Cover a breaker's setting dial so that it can be read but not turned by accident; the window must pry open by hand, take a plug seal that keeps it shut, and lie flush with the front, 100,000 a year. Its recess in the front cover is 11.6 mm wide, 75 mm long and 1.2 mm deep. From the middle of the recess's load-side long edge, the dial's axis lies 5.2 mm in and 19.5 mm to one side, with its top 0.2 mm below the recess floor; pockets 8.5 mm deep lie 4.3 to 9.5 mm in, at 31.6 to 35.4 mm on the other side, and 1.3 to 9.9 mm in, at 34.5 to 37.3 mm on the dial's side, both undercut toward that edge from 6.3 mm down. Two nail notches widen the recess by 0.7 mm at that edge, down to its floor: one 8.5 mm long at the middle, one 3 mm long centred 33.5 mm to the side away from the dial.

The dial has to be read through it and its legs must bend, so the window is injection moulded in clear polycarbonate. The plate is 1.2 mm thick and fills the recess flush.

Each pocket takes two legs. A plain one, 1.25 mm thick, backs against the side away from the undercut, and a barbed one hooks 0.5 mm under it. The barb's upper face slopes at about 39°, so prying the plate bends the leg back and frees it. The notches end level with the plate's underside, so under a plain edge a nail would find nothing to lift. The plate's lower edge therefore has a bevel of 0.6 x 0.6 mm along both notches; a nail about 0.5 mm thick reaches it through the 0.85 mm between the edge and the notch's wall. That leg is 1.1 mm thick and 6.75 mm long to the barb: 1.5 x 1.1 x 0.5 / 6.75² = 1.8% strain.

At each end, an eye of 2.4 x 1.6 mm opens between the two legs. A plug that fills it stands at most 0.35 mm from the barbed leg, which needs 0.5 mm to let go, so that end stays locked. One plug alone would not keep the window shut, for the other end lifts if the plate bends. That it does easily: over the 69.4 mm between the ends, the 8.2 mm of lift that draws the legs out takes 3 x 2300 x 1.63 x 8.2 / 69.4³ = 0.3 N once the barb lets go, and strains the plate 0.3%. So the seal takes two plugs, one in each eye. Between them the plate can only bow: its legs have 0.3 mm of play along it, which lets its middle rise about √(0.3 x 69.4 / 2.4) = 2.9 mm, and the part over the dial 1.4 mm, too little to bring a screwdriver to the dial. At the dial's end the plain leg stands 3.5 mm behind the plug, against 0.1 mm at the other end, so a rib 1 mm thick and as deep as that leg runs from it to the eye's edge; without it the plug could tilt and free the barb. Both barbs face the same way, and one slide forms them.

The model, in FreeCAD:

```python
"""Dial window, in the breaker's coordinates: z points out of the front, which lies at z = 86.

The middle of the recess's load-side long edge is at x = 38.7, y = 0; the recess lies toward -x from it, and the dial toward -y.
"""

import math

import FreeCAD as App
import Part
from FreeCAD import Vector

DRAFT = 0.5
HEIGHT = 86
BLOCK_X = 27
DIAL_ROOF = 78.5
WINDOW_X, WINDOW_Y, WINDOW_Z = 38.7, 37.5, 84.8
PLUGS, PLUG_Z = [(29.2, 34.4, 31.6, 35.4), (28.8, 37.4, -37.3, -34.5)], 76.3  # pockets for the window's legs


def rect(x0, x1, y0, y1, z, radius=0):
    if not radius:
        return Part.makePolygon([Vector(x0, y0, z), Vector(x1, y0, z), Vector(x1, y1, z), Vector(x0, y1, z), Vector(x0, y0, z)])
    centres = [(x1 - radius, y1 - radius), (x0 + radius, y1 - radius), (x0 + radius, y0 + radius), (x1 - radius, y0 + radius)]
    arcs = [Part.makeCircle(radius, Vector(x, y, z), Vector(0, 0, 1), 90 * i, 90 * i + 90) for i, (x, y) in enumerate(centres)]
    edges = []
    for arc, following in zip(arcs, arcs[1:] + arcs[:1]):
        edges += [arc, Part.makeLine(arc.Vertexes[-1].Point, following.Vertexes[0].Point)]
    return Part.Wire(edges)


def prism(x0, x1, y0, y1, start, end, radius=0):
    """The rectangle drawn out along z; it narrows from start to end."""
    inset = abs(end - start) * math.tan(math.radians(DRAFT))
    wide = rect(x0, x1, y0, y1, start, radius)
    narrow = rect(x0 + inset, x1 - inset, y0 + inset, y1 - inset, end, radius - inset if radius else 0)
    return Part.makeLoft([wide, narrow], True, True)


foot = PLUG_Z + 0.3
window = prism(BLOCK_X + 0.2, WINDOW_X - 0.15, 0.15 - WINDOW_Y, WINDOW_Y - 0.15, WINDOW_Z, HEIGHT, 0.4)
for _, x1, y0, y1 in PLUGS:  # a plug seal in each eye blocks the barbed leg
    middle = (y0 + y1) / 2
    window = window.cut(prism(x1 - 3.8, x1 - 1.4, middle - 0.8, middle + 0.8, HEIGHT, WINDOW_Z))

edge = WINDOW_X - 0.15
for y, width in ((0, 8.5), (33.5, 3)):  # bevels of 0.6 x 0.6 along the nail notches, for a nail to lift
    corners = [(edge + 0.1, WINDOW_Z + 0.7), (edge + 0.1, WINDOW_Z - 0.1), (edge - 0.7, WINDOW_Z - 0.1)]
    side = Part.makePolygon([Vector(x, y - width / 2, z) for x, z in corners + corners[:1]])
    window = window.cut(Part.Face(side).extrude(Vector(0, width, 0)))

legs = []
for x0, x1, y0, y1 in PLUGS:  # at each end a plain leg backs a barbed one, which lets go when pried
    legs.append(prism(x0 + 0.05, x0 + 1.3, y0 + 0.15, y1 - 0.15, WINDOW_Z, DIAL_ROOF + 2))
    corners = [(x1 - 0.1, WINDOW_Z), (x1 - 0.1, DIAL_ROOF), (x1 + 0.45, DIAL_ROOF - 0.45), (x1 - 0.3, foot), (x1 - 1.05, foot),
               (x1 - 1.2, WINDOW_Z)]
    side = Part.makePolygon([Vector(x, y0 + 0.15, z) for x, z in corners + corners[:1]])
    legs.append(Part.Face(side).extrude(Vector(0, y1 - y0 - 0.3, 0)))

x0, x1, y0, y1 = PLUGS[1]
legs.append(prism(x0 + 1, x1 - 3.8, y0 + 0.9, y1 - 0.9, WINDOW_Z, DIAL_ROOF + 2))  # rib from the plain leg, which backs the plug at the dial's end

result = window.multiFuse(legs).removeSplitter()
Part.show(result)
```
